- Passes the force of a large coil spring to the flange of a grease cylinder, in a crawler's track tensioner.
- Datum: the spring's ground end, square to the common axis.
- Spring: 54 mm inside, 84 outside.
- Cylinder: 53 mm in diameter where it passes through, with a flange 68 mm across behind. The flange can be set up to 12 mm behind the datum.
- The spring always presses, with up to 10 kN at full recoil. Nothing turns.
- Room: 94 mm across.
- Mud and grease.
- 200 a year.

The spring is wider than the flange it must push, so the job is a stiff washer. Making it separately lets the cylinder be turned from bar that needn't reach the spring's full diameter.

A flat ring is quickest by laser, from S355 plate. Its outside is 84 mm, so it supports the whole end of the spring. The bore is 53.5 mm, a loose fit on the cylinder, which keeps it central. The spring holds it in place, so it needs no fixing.

The ring overhangs the flange by 8 mm, and that sets the thickness. Suppose all 10 kN acted at the outer edge, and the flange's edge bore it: 80 N m, summed round the ring. Nothing clamps the ring to the flange, so it resists dishing as a hoop, with 80 / 2π = 12.7 N m in its section of 15.25 x 8 mm. That gives about 80 MPa on average across the width and 100 MPa at the bore, well below the 355 MPa at which S355 yields. The real load acts closer in. I keep 8 mm, because a plate that stays flat loads the spring evenly. Tumbling takes off the burr before paint.

The model, in CadQuery:

```python
"""Spring plate. The outer spring holds it against the cylinder's flange."""

import cadquery as cq

SPRING_OD = 84
SPIGOT_PLAY = 0.5
GUIDE_D = 53
SPRING_PLATE_T = 8

result = (
    cq.Workplane("XY")
    .circle(SPRING_OD / 2)
    .circle((GUIDE_D + SPIGOT_PLAY) / 2)
    .extrude(SPRING_PLATE_T)
)
```
